- Closes the wiring space on a pipe welding carriage. Crews must lift it off without unplugging any cable.
- Datum: left block's outer face (x), middle of the blocks' length (y, front positive), deck top (z).
- It rests on two side blocks, x 0 to 10 and 139 to 149, each 98 mm long and 31.5 mm high, with M3 threads on top at x 5 and 144, y ±40.
- A ram slides out at the front: x 77 to 123, z 13 to 23, with a rail and a rack under it that reach down to z 5, and the rack's screw heads to z 2. Inward it reaches y -43.
- Rear cable: M12 gland at x 128, z 15.
- Front cables: grommets for 8 mm holes at x 131, z 15 and x 40, z 7.
- Spatter and grinding dust; 60 a year.

The blocks already close both ends but for 2 mm at each corner, so the lid needs only a roof and two skirts: 1.5 mm 5052, laser-cut flat with every opening, then bent twice. No corner has to be welded.

The skirts stand 2 mm off the blocks' ends, which clears the 1.5 mm inside radius of the bends. They stop 0.5 mm above the deck, so the roof sits on the blocks and does not rock.

To let the lid rise off the harness, each cable hole runs out to the skirt's lower edge. The gland's slot is full width, since its nut clamps the sheet. The grommet slots are 6 mm under 8 mm holes, so the rubber grommets hold in use, yet can be squeezed out with their cables.

The ram's notch gives 1.5 mm at each side and 1 mm above. The rear skirt needs none, as the ram stops 8 mm short of it.

By itself the lid does not keep grinding dust out: under the ram the notch is open for 13 mm down to the deck, save for the rail and rack; the cable slots are open for about 7 mm under the gland and 9 mm under the grommet at x 131; and each corner has its 2 mm slit. More sheet cannot close the notch and the slots, as the lid must lift off over the ram and the cables. So self-adhesive brush pile, 13 mm high, is stuck to the deck just inside the skirts: from x 75 to 135 at the front and from x 120 to 136 at the rear. Its back is at most 1 mm thick, so that the rack's screw heads pass 1 mm above it with the bristles laid flat between, and 5 mm wide, as the rail's block begins 6 mm behind the front skirt. Under the rail, from x 98 to 110, the pile is cut down to 5 mm, so that the rail does not drag it into that block. And 3 mm silicone sponge is glued to the blocks' four end faces, where the skirts squeeze it to 2 mm; its top edge is cut slanting, so that they slide down over it. Both are ordered with the lid, and stay on the carriage when the lid is lifted. The designer of the deck and the blocks is asked to keep these places bare. Some fine dust can still pass the gaps beside and above the ram and the 0.5 mm under the skirts, so clean the space whenever the lid is off. Renew the pile then too, if the screw heads have worn it or spatter has burnt it.

The part in build123d (millimetres):

```python
"""Cover lid."""

from functools import cache
from build123d import *

Y = Vector(0, 1, 0)
Z = Vector(0, 0, 1)
CUT = Mode.SUBTRACT
SIDES = (-1, 1)  # rear, front
CLEAR = {2.5: 2.9, 3: 3.4, 4: 4.5, 5: 5.5, 6: 6.6}
DECK_Z = 68
COVER_X, COVER_Y, COVER_H, LID_T, SIDE_T = (-95, 54), (-54, 51), 33, 1.5, 10
SIDE_XS = (COVER_X[0] + SIDE_T / 2, COVER_X[1] - SIDE_T / 2)
COVER_MID = sum(COVER_Y) / 2
LID_SCREW_Y = 40
GLAND_AT, FRONT_HOLES = (33, 15), [(36, 15), (-55, 7)]  # x, and height over the deck
GLAND_HOLE, FRONT_HOLE_D, FRONT_SLOT = 12.2, 8, 6  # the holes are open below, so that the lid lifts off the harness
RAM_X = (-18, 28)
RAM_T = 10
RAM_Z = 81


def facing(point, out, x=None):
    """A place whose z points out of the work."""
    return Location(Plane(origin=point, z_dir=out, x_dir=x))


def sink_round(points, out, d, depth):
    with Locations(*[facing(p, out) for p in points]):
        Cylinder(d / 2, depth, align=(Align.CENTER, Align.CENTER, Align.MAX), mode=CUT)


def slab(xs, ys, zs, r=0, along=Axis.Z, mode=Mode.ADD):
    """A block between limits, its edges along one axis rounded."""
    with BuildPart(mode=Mode.PRIVATE) as raw:
        with Locations((min(xs), min(ys), min(zs))):
            Box(*(abs(b - a) for a, b in (xs, ys, zs)), align=Align.MIN)
        if r:
            fillet(raw.edges().filter_by(along), r)
    add(raw.part, mode=mode)


def level(points, z):
    return [(x, y, z) for x, y, *_ in points]


LID_SKIRT, LID_NOTCH = 0.5, (RAM_X[0] - 1.5, RAM_X[1] + 1.5, RAM_Z + RAM_T + 1 - DECK_Z)
LID_SCREWS = [(x, COVER_MID + s * LID_SCREW_Y) for x in SIDE_XS for s in SIDES]
LID_HOLES = [(-1, *GLAND_AT, GLAND_HOLE, GLAND_HOLE), *((1, *p, FRONT_HOLE_D, FRONT_SLOT) for p in FRONT_HOLES)]  # skirt, x, z, hole, slot


@cache
def make_cover_lid():
    """Origin on the deck, at x 95, y 1.5 from the brief's datum."""
    with BuildPart() as lid:
        slab(COVER_X, COVER_Y, (LID_SKIRT, COVER_H))
        fillet(lid.edges().filter_by(Axis.X).group_by(Axis.Z)[-1], 2 * LID_T)
        slab(COVER_X, (COVER_Y[0] + LID_T, COVER_Y[1] - LID_T), (-COVER_H, COVER_H - LID_T), LID_T, Axis.X, CUT)
        slab(LID_NOTCH[:2], (COVER_Y[1] - LID_T, COVER_Y[1]), (0, LID_NOTCH[2]), mode=CUT)  # brush pile on the deck closes it under the ram
        sink_round(level(LID_SCREWS, COVER_H), Z, CLEAR[3], LID_T)
        for side, x, z, d, slot in LID_HOLES:
            y = COVER_Y[side > 0]
            sink_round([(x, y, z)], Y * side, d, LID_T)
            slab((x - slot / 2, x + slot / 2), (y, y - side * LID_T), (0, z), mode=CUT)
    return lid.part


result = make_cover_lid()
```
